Around each burner of a gas stove, a loose piece keeps splashes and flame heat off the deck and passes the pot's weight to it. Heights are from the deck's raised rim; radii are from the burner's centre.

- The rim is flat from radius 102.5 to 117 mm. Inside it the deck drops 5.5 mm at radius 100, to a cut edge at 97.5.
- The burner cap is 92 mm across. Its lowest flame ports lie 9.4 mm below the rim, and the flames need air rising all round the cap.
- A loose pan-support ring, 225 mm inside and 229 mm outside, stands on this piece and must stay centred.
- The ring brings 100 N.
- It lifts off by hand, and is washed and scoured often.
- 200,000 a year.

Scouring beside a flame rules out paint, so I use stainless 430, 0.5 mm thick, drawn from a round blank, trimmed, pierced and polished to remove the burr.

The outer edge, 232 mm across, is a flat that lies on the deck's rim. The support ring stands directly above it, so the load passes almost straight through the sheet. Just inside the ring the tray rises in a steep 3.5 mm step, which keeps the ring centred.

From there the dish falls through the opening to an inner edge 12 mm below the rim, under the lowest ports. The 131 mm hole leaves 19.5 mm of air gap round the cap. The floor slopes to this hole, so the tray sheds liquid inward and does not store it.

The step and slopes stiffen the sheet, but its margin at 100 N is thin and needs a load test.

CAD program (CadQuery, mm):

```python
"""Drip tray."""

import math

import cadquery as cq

SKIN = 0.5
TRAY_HOLE_D, TRAY_D = 131, 232
TRAY_FACE = [(0, -12), (67.5, -12, 2), (73, -7.5, 3), (92, -6, 4), (105, 4, 3), (109.7, 4, 2), (111.5, SKIN, 1.5), (122, SKIN)]  # the steep step holds the ring


def bend(before, corner, after, drop=0):
    """Start, middle and end of the arc at a corner, on the face or drop below it."""
    x, z, radius = corner
    a1 = math.atan2(z - before[1], x - before[0])
    a2 = math.atan2(after[1] - z, after[0] - x)
    side = 1 if a2 > a1 else -1  # 1 where the face turns upwards
    setback = radius * math.tan(abs(a2 - a1) / 2)
    cx = x - setback * math.cos(a1) - side * radius * math.sin(a1)
    cz = z - setback * math.sin(a1) + side * radius * math.cos(a1)
    r = radius + side * drop
    return [
        (cx + side * r * math.sin(a), cz - side * r * math.cos(a))
        for a in (a1, (a1 + a2) / 2, a2)
    ]


def tray_sheet():
    """The drawn dish before it is trimmed and pierced."""
    corners = list(zip(TRAY_FACE, TRAY_FACE[1:], TRAY_FACE[2:]))
    (x0, z0), (x1, z1) = TRAY_FACE[0], TRAY_FACE[-1]

    profile = cq.Workplane("XZ").moveTo(x0, z0)
    for corner in corners:
        start, middle, end = bend(*corner)
        profile = profile.lineTo(*start).threePointArc(middle, end)
    profile = profile.lineTo(x1, z1).lineTo(x1, z1 - SKIN)
    for corner in reversed(corners):
        start, middle, end = bend(*corner, drop=SKIN)
        profile = profile.lineTo(*end).threePointArc(middle, start)
    profile = profile.lineTo(x0, z0 - SKIN).close()

    return profile.revolve(360, (0, 0, 0), (0, 1, 0))


tray = (
    tray_sheet()
    .intersect(cq.Workplane("XY").cylinder(40, TRAY_D / 2))
    .cut(cq.Workplane("XY").cylinder(40, TRAY_HOLE_D / 2))
)

result = tray
```
